To stop a stool's seat from turning, the user runs a handled nut down its spindle onto a fixed flange. Design the nut's body.

- Spindle: 22 mm, right-handed trapezoidal thread, pitch 4, core 19.1, flanks at 15 degrees.
- Flange below: flat, 50 mm across, with a 25 mm hole.
- Above: the flat underside of the seat's boss, 42 mm across. The nut is trapped between the two at the lowest seat height, so each millimetre of its height is lost from the travel. Allow 20 mm at most.
- Handle: two 8 mm rods, opposite each other and square to the axis, welded on. Hands push 124 mm out.
- Working torque 5 N·m, for about 1,200 N of clamping; misuse 150 N at one rod's end.
- It must spin freely by hand after welding.
- 2,000 a year, indoors.

I start from S235 hexagon bar, 32 mm across flats, because two opposite flats give the end mill a square start and the rods a flat to be welded on. The body is 18 mm high, with four full turns of thread between the chamfers of its bore.

Each rod has an 8.2 mm socket, milled 2.5 mm deep with a flat floor, since a drill's point would go another 2.5 mm and break into the thread. The socket locates the rod and still leaves 2 mm of metal to the thread's root. Welding that close shrinks the thread, so I cut it large: bore 20.0 and root 22.9, which is 0.45 mm of radial room at both the spindle's core and its crest.

The corners are chamfered at 30 degrees, leaving a 31 mm face. On the flange it bears from 25 to 31 mm, where 1,200 N gives 4.5 MPa. The same chamfer opens the bore to 23.5 mm at both ends, so the nut starts easily on the spindle.

The model, in CadQuery:

```python
"""Lock nut."""

from math import cos, radians, tan
import cadquery as cq

SOCKET_D = 8.2  # for the handle's arms
BUSH_Z = 480
PITCH = 4
FLANK = 15
NUT_BORE = 19.6
NUT_ROOT = 22.5
NUT_GROOVE = 1.55
LIFT = 4  # travel left above this setting
TIP_Z = BUSH_Z - LIFT
NUT_AF, NUT_H, NUT_Z, NUT_TURN = 32, 18, 621, 90
NUT_FACE, NUT_CLEAR = 31, 38  # diameters between which the corners are chamfered
NUT_CHAMFER = (NUT_CLEAR - NUT_FACE) / 2 * tan(radians(30))
LOCK_OVER = 0.4  # the nut's thread is cut so much larger, for the shrinkage of the arms' welds
LOCK_BORE, LOCK_ROOT, LOCK_MOUTH = NUT_BORE + LOCK_OVER, NUT_ROOT + LOCK_OVER, 23.5
MOUTH_DEPTH = (LOCK_MOUTH - LOCK_BORE) / 2 * tan(radians(30))
ARM_SOCKET = 2.5  # depth in the nut


def thread_groove(root_d, open_d, root_w, length, phase=0):
    """The turns of a trapezoidal groove along z; it crosses +X at the height phase."""
    open_w = root_w + abs(open_d - root_d) * tan(radians(FLANK))
    turn = (
        cq.Workplane("XZ")
        .polyline([(root_d / 2, -root_w / 2), (open_d / 2, -open_w / 2), (open_d / 2, open_w / 2), (root_d / 2, root_w / 2)])
        .close()
        .sweep(cq.Wire.makeHelix(PITCH, PITCH, root_d / 2), isFrenet=True)
    )
    heights = [phase % PITCH + k * PITCH for k in range(-2, int(length / PITCH) + 1)]
    return turn.newObject([turn.val().moved(cq.Location((0, 0, z))) for z in heights])


def nut_phase(z, turn=0):
    """Where the groove of a nut that stands at z, turned so far, crosses its own +X: on the spindle's crest."""
    return (TIP_Z - z + PITCH * (0.5 + turn / 360)) % PITCH


# the bore, with 30 degree chamfers at its mouths and on the corners
turned = (
    cq.Workplane("XZ")
    .polyline([
        (LOCK_MOUTH / 2, 0), (NUT_FACE / 2, 0), (NUT_CLEAR / 2, NUT_CHAMFER), (NUT_CLEAR / 2, NUT_H - NUT_CHAMFER), (NUT_FACE / 2, NUT_H),
        (LOCK_MOUTH / 2, NUT_H), (LOCK_BORE / 2, NUT_H - MOUTH_DEPTH), (LOCK_BORE / 2, MOUTH_DEPTH),
    ])
    .close()
    .revolve(360, (0, 0, 0), (0, 1, 0))
)

arm_sockets = (
    cq.Workplane("XZ", origin=(0, 0, NUT_H / 2))
    .workplane(offset=NUT_AF / 2 - ARM_SOCKET)
    .circle(SOCKET_D / 2)
    .extrude(ARM_SOCKET)
    .mirror("XZ", union=True)
)

result = (
    cq.Workplane("XY")
    .polygon(6, NUT_AF / cos(radians(30)))
    .extrude(NUT_H)
    .intersect(turned)
    .cut(arm_sockets)
    .cut(thread_groove(LOCK_ROOT, LOCK_BORE - 1, NUT_GROOVE, NUT_H, nut_phase(NUT_Z, NUT_TURN)))
)
```
